Outer half of a toy robot's left gearbox. Datum: wheel axle at the parting plane; u outboard, y rearward, z up.

- Axle: 3 mm, its inner end at u = -3.5 in the inner half's bore. The wheel carries 2 N at u = 34; its hub starts at u = 24.8. Peak torque 0.12 N m, at worst 0.16; 33 rpm.
- Gear pins, 2 x 16 mm, at (y, z) = (-9.83, 6.88) and (-11.48, -3.49), starting at u = -5.5 and -1.9.
- Gears: outer faces at u = 6.6 on the first pin, 11.7 on the second and on the axle; tips 13, 15.7 and 18.7 mm across.
- Motor: along y, axis at u = 0, z = 15.38, front at y = -1.2; 25 long, 20 across, 15 over flats, front boss 6. Its rear boss, 10 across, and two tags, 7 above and below the axis, pass out through the rear wall.
- Encoder board: 14.6 x 12.4 x 1.6, middle at y = -15.5, top at z = 25.3. Three wires leave its top at y = -12.3.
- Base posts: tops at z = -8, u = 19, y = -14 and 6.5, for 2.6 mm screws.
- Inner half: three 2.2 mm screws at (-22, -12.4), (10.3, -12.3), (3, 29.5).

60,000 a year.

The case parts on the motor's axis, so pins, gears and motor are all laid into this half before it is closed. It is moulded in ABS with 1.4 mm walls. The motor needs a room only 7.6 mm deep; the gear room goes down to 12.5.

The wheel overhangs, so a nose 7 mm across carries the axle's bore out to u = 24.5. That leaves 9.5 mm of overhang and 0.3 mm to the wheel's hub. The axle's other bearing is at its inner end, 28 mm away, so the wheel puts 2 x 37.5 / 28 = 2.7 N on the nose's end. The output gear adds more: 0.16 N m at its pitch radius of 9 mm is 17.8 N, or 18.9 N along the teeth's 20 degree line of action, and 13.5 / 28 of that is 9.1 N. Whatever holds the wheel against that torque pushes on the tyre, 22 mm from the axle, with 0.16 / 0.022 = 7.3 N, and 7.3 x 37.5 / 28 = 9.7 N of that reaches the nose's end. Even if all three pushed the same way, that is at most 21.5 N, or 3.6 MPa on the last 2 mm of the bore, still little for a plain bore at 33 rpm. The bore is 3.15 mm at that end and widens inward by its draft.

The gears' outer faces run on collars 0.6 mm high, which keeps the rest of each face, and any gate mark on it, off the wall. A web 1.2 mm thick locates the motor's front, and small ledges hold the encoder board. A 2 mm foot rests on the two base posts.

The model, in CadQuery:

```python
"""Left outer case, in the robot's coordinates: the parting plane is at x = 20.5 and the wheel axle at z = 22, so u = x - 20.5, and the brief's z is 22 less than z here."""

import math
import cadquery as cq

BIG_CLEAR = 2.9
SMALL_PILOT = 1.75
WHEEL_D = 44
AXLE_Z = WHEEL_D / 2
AXLE_D = 3
BEARING_D = 7
RUNNING = 0.2
MODULE = 0.5
WORM_WHEEL_TEETH = 24
PINION_TEETH = 12
MIDDLE_TEETH = 30
OUTPUT_TEETH = 36
WORM_PITCH_D = 5
MOTOR_X = 20.5
MOTOR_Y = -1.2
TRAIN_ANGLE = 145
FIRST_CENTRES, SECOND_CENTRES = MODULE * (PINION_TEETH + MIDDLE_TEETH) / 2, MODULE * (PINION_TEETH + OUTPUT_TEETH) / 2
MIDDLE_ANGLE = TRAIN_ANGLE + 2 * math.degrees(math.asin(FIRST_CENTRES / 2 / SECOND_CENTRES))
FIRST_AT, MIDDLE_AT = ((SECOND_CENTRES * math.cos(math.radians(a)), AXLE_Z + SECOND_CENTRES * math.sin(math.radians(a))) for a in (TRAIN_ANGLE, MIDDLE_ANGLE))
MOTOR_Z = FIRST_AT[1] + (MODULE * WORM_WHEEL_TEETH + WORM_PITCH_D) / 2
PIN_D, PIN_LENGTH, FIRST_PIN_U, MIDDLE_PIN_U = 2, 16, -5.5, -1.9
FIRST_SPAN = (-1.8, 1.8, 6.6)
OUTPUT_SPAN = (8.2, 11.7)
END_PLAY = 0.2
THRUST, PIN_COLLAR, AXLE_COLLAR = 0.6, 3.4, 5.8  # the gears' outer faces run on collars of this height and these diameters, and their gates pass clear of them
CASE_WALL, CASE_SHALLOW, CASE_DEEP, CASE_BOTTOM, CASE_TOP = 1.4, 7.6, OUTPUT_SPAN[1] + END_PLAY + THRUST, 9.9, MOTOR_Z + 10.2
CASE_DRAFT, CASE_CORNER, WEB_CORNER = 0.65, 0.6, 0.5  # radii inside; the outside has one wall more
MOTOR_NOTCH, WIRE_NOTCH, NOTCH_LEAN = (16, 5.1), (4, 5), 5  # width at the floor, and depth; the sides lean, since the mould's halves shut on each other there
CASE_LOW = [(-22, 15), (-16.5, CASE_BOTTOM), (5, CASE_BOTTOM), (10.3, 15)]
CASE_ROOM = [
    [*CASE_LOW, (10.3, CASE_TOP), (-22, CASE_TOP)],
    [(-22, MOTOR_Z - 10.2), (24.1, MOTOR_Z - 10.2), (24.1, CASE_TOP), (-22, CASE_TOP)],
]
CASE_GEAR_ROOM = [[*CASE_LOW, (10.3, MOTOR_Z - 10.2), (5, 32.6), (-22, 32.6)]]
CASE_SCREWS, CASE_EAR = [(-22, 9.6), (10.3, 9.7), (3, CASE_TOP + 3.9)], 6
FOOT_X, FOOT_SCREWS_Y, FOOT_Z, FOOT_THICK, BEARING_END_X = 39.5, (-14, 6.5), 14, 2, 45
SENSOR_BOARD, SENSOR_BOARD_Y = (14.6, 12.4, 1.6), -15.5
SENSOR_WIRES = ((0, 3.2), 0)

UP = (0, 0, 1)
BACKWARD = (0, 1, 0)
LEFT = (1, 0, 0)
RIGHT = (-1, 0, 0)


def x(u):
    return MOTOR_X + u


def grown(points, by):
    """A polygon, drawn anticlockwise, with every side moved outward."""
    out = []
    for a, p, b in zip(points[-1:] + points[:-1], points, points[1:] + points[:1]):
        n, m = (cq.Vector(v[1] - u[1], u[0] - v[0], 0).normalized() for u, v in ((a, p), (p, b)))
        out.append((cq.Vector(p[0], p[1], 0) + (n + m) * (by / (1 + n.dot(m)))).toTuple()[:2])
    return out


def post(tip, way, d, length, draft=0.7):
    """A round boss or hole that is d across at its tip and widens by its draft over its length."""
    tip, way = cq.Vector(*tip), cq.Vector(*way)
    if draft:
        return cq.Solid.makeCone(d / 2, d / 2 + length * math.tan(math.radians(draft)), length, tip, way)
    return cq.Solid.makeCylinder(d / 2, length, tip, way)


def inward(at, u, d, length, draft=1):
    return post((x(u), *at), LEFT, d, length, draft)


def web(y, z, tip=0, root=CASE_SHALLOW + 0.5):
    corners = [(y[0], z[0]), (y[1], z[0]), (y[1], z[1]), (y[0], z[1])]
    ends = (corners, x(tip)), (grown(corners, abs(root - tip) / 100), x(root))
    return cq.Solid.makeLoft(
        [cq.Wire.makePolygon([cq.Vector(at_x, *p) for p in points], close=True) for points, at_x in ends], True
    )


def bore(d, z0, z1, draft=0.0):
    """The profile of a through bore with a lead-in at each end; it is d across at z1."""
    wide = d / 2 + (z1 - z0) * math.tan(math.radians(draft))
    return [(z0, 0), (z0, wide + 0.3), (z0 + 0.3, wide), (z1 - 0.3, d / 2), (z1, d / 2 + 0.3), (z1, 0)]


def case_tub(plans, deep, wall=0.0):
    """A room of the case, or the skin that lies this wall outside it: drafted, with all corners rounded."""
    tub = cq.Workplane()
    for plan in plans:
        tub = tub.union(
            cq.Workplane("YZ", origin=(MOTOR_X, 0, 0))
            .polyline(grown(plan, wall))
            .close()
            .extrude(deep + wall, taper=CASE_DRAFT)
        )
    return tub.edges("not <X").fillet(CASE_CORNER + wall)


def notch(middle, width, depth):
    """The section of a notch in the case's rim."""
    half, flare = width / 2, (depth + 1) * math.tan(math.radians(NOTCH_LEAN))
    mouth, floor = x(-1), x(depth)
    return [(mouth, middle - half - flare), (floor, middle - half), (floor, middle + half), (mouth, middle + half + flare)]


def group(*solids):
    return cq.Workplane().newObject(solids)


def seams(body, *parts):
    """The edges along which the parts of a body meet, as against the parts' own edges."""
    own = cq.Compound.makeCompound([edge for part in parts for edge in part.edges().vals()])

    def is_seam(edge):
        points = (edge.positionAt(t) for t in (0.3, 0.6))
        return any(cq.Vertex.makeVertex(*p.toTuple()).distance(own) > 1e-3 for p in points)

    return body.edges().filter(is_seam)


def lengthwise(edge):
    return edge.BoundingBox().xlen > 2


axle, board_z = (0, AXLE_Z), CASE_TOP - SENSOR_BOARD[2] - 0.25

case = case_tub(CASE_ROOM, CASE_SHALLOW, CASE_WALL).union(case_tub(CASE_GEAR_ROOM, CASE_DEEP, CASE_WALL))
case = (
    case.edges("|Y")
    .filter(lambda e: abs(e.Center().x - x(CASE_SHALLOW + CASE_WALL)) < 0.01 and 33 < e.Center().z < 35)
    .fillet(CASE_CORNER)
)
case = case.cut(case_tub(CASE_ROOM, CASE_SHALLOW))

ears = group(*(post((x(CASE_EAR), *at), RIGHT, 5.4, CASE_EAR, 1) for at in CASE_SCREWS))
case = seams(case.union(ears), case, ears).filter(lengthwise).fillet(CASE_CORNER)

# the motor's front web, and the ledges of the encoder board
motor_web = group(web((MOTOR_Y - 1.35, MOTOR_Y - 0.15), (MOTOR_Z - 4.6, CASE_TOP + 0.5)))
case = (
    seams(case.union(motor_web), case, motor_web)
    .filter(lambda e: abs(e.Center().x - MOTOR_X) > 1 and abs(e.Center().y - MOTOR_Y) < 2)
    .fillet(WEB_CORNER)
)
ends = SENSOR_BOARD_Y - SENSOR_BOARD[1] / 2, SENSOR_BOARD_Y + SENSOR_BOARD[1] / 2
case = case.union(group(
    web((ends[0] - 1, ends[0] + 0.9), (board_z - 1.2, board_z)),
    web((ends[1] - 1, ends[1] + 1.35), (board_z - 1.2, board_z)),
    web((ends[1] + 0.2, ends[1] + 1.35), (board_z - 0.5, CASE_TOP + 0.5)),
))

# the notch for the motor's end cap in the rear wall, and that for the encoder's wires in the roof
rear = max(y for plan in CASE_ROOM for y, _ in plan)
motor_notch = cq.Workplane("XZ", origin=(0, rear - 1, 0)).polyline(notch(MOTOR_Z, *MOTOR_NOTCH)).close().extrude(-4)
wire_notch = (
    cq.Workplane("XY", origin=(0, 0, CASE_TOP - 0.3))
    .polyline(notch(SENSOR_BOARD_Y + SENSOR_WIRES[0][1], *WIRE_NOTCH))
    .close()
    .extrude(3.3)
)
case = (
    case.cut(group(post((MOTOR_X, MOTOR_Y - 3, MOTOR_Z), BACKWARD, 6.1, 4, 0)))
    .cut(motor_notch)
    .cut(wire_notch)
    .cut(case_tub(CASE_GEAR_ROOM, CASE_DEEP))
)

foot = web((FOOT_SCREWS_Y[0] - 3.3, FOOT_SCREWS_Y[1] + 3.3), (FOOT_Z + 0.04, FOOT_Z + FOOT_THICK - 0.04), FOOT_X + 3.5 - MOTOR_X, CASE_DEEP + 0.2)
bosses = group(
    inward(FIRST_AT, FIRST_SPAN[2] + END_PLAY + THRUST, 4, CASE_DEEP - FIRST_SPAN[2] - THRUST),
    post((BEARING_END_X, *axle), RIGHT, BEARING_D, BEARING_END_X - x(CASE_DEEP + 0.5)),
    cq.Workplane(obj=foot).edges().filter(lengthwise).fillet(WEB_CORNER).val(),
)
case = seams(case.union(bosses), case, bosses).fillet(CASE_CORNER)

case = case.union(group(post((x(CASE_DEEP + 3.1), *MIDDLE_AT), RIGHT, 4.6, 2.6, 1)))
case = case.union(group(*(
    inward(at, face + END_PLAY, d, THRUST + 0.3)
    for at, face, d in ((FIRST_AT, FIRST_SPAN[2], PIN_COLLAR), (MIDDLE_AT, OUTPUT_SPAN[1], PIN_COLLAR), (axle, OUTPUT_SPAN[1], AXLE_COLLAR))
)))

case = case.cut(group(
    *(post((FOOT_X, y, FOOT_Z - 1), UP, BIG_CLEAR, 4, 0) for y in FOOT_SCREWS_Y),
    *(inward(at, -1, SMALL_PILOT - 0.05, 8, 0.55) for at in CASE_SCREWS),
    inward(FIRST_AT, 0, PIN_D, FIRST_PIN_U + PIN_LENGTH + 0.2, 0),
    inward(MIDDLE_AT, 0, PIN_D, MIDDLE_PIN_U + PIN_LENGTH + 0.2, 0),
))
axle_bore = (
    cq.Workplane("XY", origin=(x(CASE_DEEP - THRUST), *axle))
    .polyline(bore(AXLE_D + RUNNING * 0.75, 0, BEARING_END_X - x(CASE_DEEP - THRUST), 0.55))
    .close()
    .revolve(360, (0, 0, 0), (1, 0, 0))
)

result = case.cut(axle_bore)
```
